The top yoke closes the magnetic core of a three-phase transformer once the coils stand on its three legs.

- Flux: 3.75 V a turn at 60 Hz, with low loss.
- Datum: the centre leg's axis, at the window's top edge. The legs are 70 mm wide and 132 mm thick, 165 mm apart.
- Each outer leg's end slopes up at 45 degrees, from 130 to 200 mm off the datum. The centre leg ends in a 90 degree point 35 mm high.
- The legs are built in 12 packets, each 11 mm thick. Their joint lines lie alternately 5 mm forward and 5 mm back along the yoke, beginning forward in the leftmost packet.
- A copper earth strap, 20 x 0.5 mm, enters from above to a depth of 40 mm. It stands 125 mm behind the datum and 38 mm right of the stack's middle, and must touch bare metal.
- Steel channels clamp the stack from both sides.
- The core is varnished, baked and buried in resin.
- 300 a year.

The yoke carries the same flux as an outer leg, so it gets the same section, 70 x 132 mm. With 95% iron that is 88 cm², and 3.75 / (4.44 x 60 x 0.0088) = 1.6 T.

I stack it from 0.23 mm grain-oriented steel, which loses little as long as flux follows the grain. The ends are therefore mitred at 45 degrees, where the flux turns into the legs. A notch 35 mm deep takes the centre leg's point. The twelve packets shift 5 mm to and fro, so that each bridges its neighbours' joints. As drawn they are too thick to do it well: each holds 11 x 0.95 / 0.23 = 45 sheets, and flux from the middle ones must cross some 22 coatings, nearly 0.3 mm without iron, which is no easier than the joint's own gap and adds loss in the sheets it crosses. The yoke can't cure this alone: its joint lines must meet the legs', and the brief builds those in packets of 11 mm. With a finer shift here only, yoke and leg sheets would run into each other. So the lead engineer must choose before the core is made: keep these packets and bear the added loss, or let the shift alternate every three sheets in both yokes and all three legs. I advise the second. It makes 132 x 0.95 / 0.23 / 3 = 182 packets, and leaves the flux two coatings to cross at most, some 0.02 mm. The strips stay the same, and only the stacking takes longer.

The strips are sheared and notched. Paint keeps rust off the cut edges, but stays off the joints, where it would widen the gaps.

For the earth strap, two sheets are scraped bare and spring apart. The slit is 20 mm wide, 40 deep and 0.46 thick, so the sheets pinch the 0.5 mm copper.

The model, in CadQuery:

```python
"""Top yoke. Two of its sheets are scraped bare, and take the earth strap between them. They spring apart round it, which is drawn as a slit.
Drawn upside down: x points forward, y down and z to the right, and the brief's datum lies at (0, 70, 0)."""

import cadquery as cq

LEG_W = 70
STACK = 132
LEG_PITCH = 165
JOINT_LAP, PACKETS = 10, 12
CORE_L = 2 * LEG_PITCH + LEG_W
STRAP_W, STRAP_T, STRAP_TUCK, STRAP_X, STRAP_Y, STRAP_PINCH = 20, 0.5, 40, 38, 125, 0.04


def lamination_stack(outline):
    """Sheared strips with mitred ends, stacked along z. The packets are shifted to and fro, so that each bridges the joints of its neighbours."""
    stack = cq.Workplane("XY")
    for k in range(PACKETS):
        packet = (
            cq.Workplane("XY")
            .workplane(offset=STACK * (k / PACKETS - 0.5))
            .polyline(outline((-1) ** k * JOINT_LAP / 2))
            .close()
            .extrude(STACK / PACKETS)
        )
        stack = stack.union(packet)
    return stack


def make_yoke():
    """y = 0 is its outer edge; the notch takes the centre leg's point."""
    end, half = CORE_L / 2, LEG_W / 2
    strip = [(-end, 0), (end, 0), (end - LEG_W, LEG_W), (half, LEG_W), (0, half), (-half, LEG_W), (LEG_W - end, LEG_W)]
    return lamination_stack(lambda shift: [(x + shift, y) for x, y in strip])


slit = (
    cq.Workplane("XY")
    .box(STRAP_W, 2 * STRAP_TUCK, STRAP_T - STRAP_PINCH)
    .translate((-STRAP_Y, 0, STRAP_X + STRAP_T / 2))
)
yoke = make_yoke().cut(slit)

result = yoke
```
